Part: the sounding diaphragm of a resonator guitar. Heights are from the ledge it rests on, radii from its axis.
- It must interchange with the trade's 9.5 inch cones, 241.3 mm across.
- It lies loose on a ledge that runs from 216 to 244.5 mm diameter, inside a wall with an R1.6 corner.
- Two screw heads stand on the ledge at radius 112.5, each 5.5 mm across and 2.4 mm high.
- A wooden biscuit, 60 mm across, sits on it at height 26 and is held by a 2.9 mm screw from beneath.
- The cover's underside is at height 27.5 at radius 33, and 23 at radius 104.
- The strings press on the biscuit with up to 104 N. The middle must move freely as a piston.
- Every gram costs loudness.

Low mass and stiffness call for thin aluminium in a steep enough cone. I spin 5052-H32 sheet, 0.23 mm thick, from a disc clamped on the crown. About 0.053 m² x 0.23 mm x 2.7 g/cm³ gives 33 g.

The crown is a 60 mm flat for the biscuit, with a 3.4 mm screw hole. From there the flank falls at 14.6 degrees to radius 104, which keeps it stiff under the strings. Two steps, at radii 104 and 117, form a bellows that lets the middle move. Between them the underside is 4.5 mm above the ledge, so it passes over the screw heads with 2.1 mm to spare, though only 0.15 mm sideways when pushed off centre.

The rim curls up at R2. That is wider than the wall's R1.6 corner, so the cone rests flat and the wall, not the corner, locates it. Whether it holds the load without buckling is to be tested.

CAD program (FreeCAD, mm):

```python
"""Cone."""

import math

import FreeCAD as App
import Part
from FreeCAD import Vector

CONE_D = 241.3  # the standard 9.5 inch cone
CONE_T, CONE_H, CONE_BEND = 0.23, 26, 0.8  # 0.009 inch sheet
CONE_STEPS = [(104, 6.5), (117, 4.5)]  # radius and height of the bellows' steps; the flank runs right out to the first
CONE_CURL, CONE_LIP = 2, 2.5  # the rim curls up more widely than the well's corner, so the wall locates it
BISCUIT_D = 60
TAP_CLEAR = 3.4


def cone_profile():
    """The sheet's section as (x, z, bend radius): the underside from rim to screw hole, then the top back to the rim."""
    (r1, h1), (r2, h2) = CONE_STEPS
    crown = CONE_H - CONE_T
    t = CONE_T
    flank = math.atan2(crown - h1, r1 - BISCUIT_D / 2)
    tight, wide = CONE_BEND - t, CONE_BEND + t
    underside = [
        (CONE_D / 2, CONE_LIP, 0),
        (CONE_D / 2, 0, CONE_CURL),
        (r2, 0, CONE_BEND),
        (r2, h2, CONE_BEND),
        (r1, h2, CONE_BEND),
        (r1, h1, CONE_BEND),
        (BISCUIT_D / 2, crown, CONE_BEND),
        (TAP_CLEAR / 2, crown, 0),
    ]
    top = [
        (TAP_CLEAR / 2, CONE_H, 0),
        (BISCUIT_D / 2 + t * math.tan(flank / 2), CONE_H, wide),
        (r1 + t, h1 + t * (1 - math.sin(flank)) / math.cos(flank), wide),
        (r1 + t, h2 + t, tight),
        (r2 + t, h2 + t, wide),
        (r2 + t, t, tight),
        (CONE_D / 2 - t, t, CONE_CURL - t),
        (CONE_D / 2 - t, CONE_LIP, 0),
    ]
    return underside + top


def draw_rounded(corners):
    """Draw a closed outline with an arc at each corner that has a radius."""
    points = [Vector(x, 0, z) for x, z, _ in corners]
    edges = []
    last = points[0]
    for i in range(1, len(corners)):
        p, r = points[i], corners[i][2]
        if r == 0:
            edges.append(Part.LineSegment(last, p).toShape())
            last = p
            continue
        u = (points[i - 1] - p).normalize()
        v = (points[i + 1] - p).normalize()
        half = u.getAngle(v) / 2
        start = p + u * (r / math.tan(half))
        middle = p + (u + v).normalize() * (r / math.sin(half) - r)
        end = p + v * (r / math.tan(half))
        edges.append(Part.LineSegment(last, start).toShape())
        edges.append(Part.Arc(start, middle, end).toShape())
        last = end
    edges.append(Part.LineSegment(last, points[0]).toShape())
    return Part.Wire(edges)


result = Part.Face(draw_rounded(cone_profile())).revolve(Vector(0, 0, 0), Vector(0, 0, 1), 360)
Part.show(result)
```
